Two sealed 6206 ball bearings carry a vertical impeller shaft, and their inner rings must be kept 134 mm apart, face to face. This part sits between them, turns with the shaft, and passes on the clamping force of an M30 lock nut. The shaft measures 30.01 mm at the bearing seats. The inner rings are 40.3 mm outside, and the seals and outer rings beyond them must not be touched. Around it is a still housing of 55 mm bore, with a spring washer of 52.3 mm bore at the lower end. Damp air can get in. One is needed per machine, 50 a year.

The length sets how the bearings are clamped, so both ends are faced square to 134 mm on the lathe. I use stainless 316 tube, because rust here would creep into the bearings.

At 38 mm outside it bears on the inner rings only, with over 1 mm to spare before their edge, and it turns 7 mm clear of the spring washer. The 31 mm bore passes the bearing seats with 0.5 mm all round, so the shaft centres the bearings and the spacer doesn't interfere. That leaves a 3.5 mm wall.

A 0.5 mm chamfer inside each end helps it over the shaft's steps. About 330 mm² of end face remains to carry the nut's force.

CAD program (build123d, mm):

```python
"""Bearing spacer."""

from build123d import *

BEARING_W = 16
BEARING_SPAN = 150
SPACER_D, SPACER_BORE = 38, 31


def half_section(*profiles):
    """The face that is revolved about z; points are (diameter, z)."""
    with BuildSketch(Plane.XZ) as section:
        Polygon(*[(d / 2, z) for profile in profiles for d, z in profile], align=None)
    return section.sketch


SPACER_L = BEARING_SPAN - BEARING_W
SPACER_OUTSIDE = [(SPACER_D, 0), (SPACER_D, SPACER_L)]
SPACER_INSIDE = [(SPACER_BORE + 1, SPACER_L), (SPACER_BORE, SPACER_L - 0.5), (SPACER_BORE, 0.5), (SPACER_BORE + 1, 0)]

with BuildPart() as spacer:
    revolve(half_section(SPACER_OUTSIDE, SPACER_INSIDE), Axis.Z)

result = spacer.part
```
